Design the block that holds one running wheel's stub axle on a bogie plate. The bogie runs in a ceiling rail in a clean room.

Take the plate's face under the middle of the block as datum, with x along the rail. The axle lies across the rail, 10 mm above the plate. Its end is 12.04 mm thick and is pressed in over 12 mm; a 15 mm collar then bears on the block and keeps the wheel 2 mm away. The plate's edge is level with that side of the block. The plate has M5 threads at x ±19.5 and 3 mm dowels at x ±10.5 that stand 4 mm proud. Guide rollers limit the length to 60 mm, and the rail's tread is 32.5 mm above the plate.

Reckon with half of the vehicle's 96 kg, 471 N, on one wheel, pushing toward the plate 13 mm outside the block. Blocks face either way across the rail. We need 3,200 a year, without casting dies.

The wheel's load lies outside the block's foot, so it tries to tip the block about the plate's edge: 471 N × 13 mm = 6.1 N·m. Two M5 screws, 6 mm behind that edge, hold it with about 510 N each, which is light work for M5.

The block is milled from 6061 as a constant profile 12 mm thick, the length of the axle's press fit. The head is 28 mm wide and 20 mm high, so the 12 mm bore has 4 mm of metal above and below. The feet drop to 6 mm, and the screw heads stand beside the head with 1.25 mm to spare. At 50 mm long it clears the guide rollers.

Two blind 3.05 mm holes fit over the plate's dowels, which set the axle square to the rail before the screws are tightened. The profile is symmetrical, so one part serves both directions.

The part in build123d (millimetres):

```python
"""Axle block."""

from build123d import *

Y = Vector(0, 1, 0)
Z = Vector(0, 0, 1)
BASE = (Align.CENTER, Align.CENTER, Align.MIN)
CLEAR = {2: 2.2, 3: 3.4, 4: 4.5, 5: 5.5, 6: 6.6, 8: 9}
DOWEL_D = 3
DOWEL_FREE = 3.05
PLATE_Z, PLATE_T = 130, 10
PLATE_TOP_Z = PLATE_Z + PLATE_T
AXLE_Z = 150
BLOCK_T = 12
BLOCK_FOOT = 6
BLOCK_SCREW_X = 19.5
BLOCK_DOWEL_X = 10.5
BLOCK_HALF_L, BLOCK_HEAD, BLOCK_H, BLOCK_BEVEL = 25, 14, 2 * (AXLE_Z - PLATE_TOP_Z), 5


def pm(*values):
    """Each value with both signs."""
    return [sign * v for v in values for sign in (-1, 1)]


def grid(xs, ys, zs):
    """All points with these coordinates; each is a number or a list."""
    xs, ys, zs = (v if isinstance(v, (list, tuple)) else [v] for v in (xs, ys, zs))
    return [(x, y, z) for x in xs for y in ys for z in zs]


def outline(corners):
    """A face through corners (x, y) or (x, y, radius)."""
    points = [c[:2] for c in corners]
    if sum(a[0] * b[1] - b[0] * a[1] for a, b in zip(points, points[1:] + points[:1])) < 0:
        points.reverse()
    face = Face(Wire.make_polygon(points))
    for c in corners:
        if len(c) > 2:
            face = face.fillet_2d(c[2], [face.vertices().sort_by_distance((*c[:2], 0))[0]])
    return face


def holes(points, way, d, depth):
    with Locations(*(Plane(p, z_dir=way) for p in points)):
        Cylinder(d / 2, depth, align=BASE, mode=Mode.SUBTRACT)


def dowel_holes(points, way, d, depth):
    """Blind and reamed, drilled 1 deeper."""
    holes(points, way, d, depth)
    holes(points, way, DOWEL_D - 0.2, depth + 1)


side = [(BLOCK_HALF_L, 0), (BLOCK_HALF_L, BLOCK_FOOT), (BLOCK_HEAD, BLOCK_FOOT), (BLOCK_HEAD, BLOCK_H - BLOCK_BEVEL), (BLOCK_HEAD - BLOCK_BEVEL, BLOCK_H)]
with BuildPart() as part:
    extrude(Plane.XZ * outline(side + [(-x, z) for x, z in reversed(side)]), BLOCK_T / 2, both=True)
    holes([(0, -BLOCK_T / 2, BLOCK_H / 2)], Y, 12, BLOCK_T)
    holes(grid(pm(BLOCK_SCREW_X), 0, 0), Z, CLEAR[5], BLOCK_FOOT)
    dowel_holes(grid(pm(BLOCK_DOWEL_X), 0, 0), Z, DOWEL_FREE, 5)

result = part.part
```
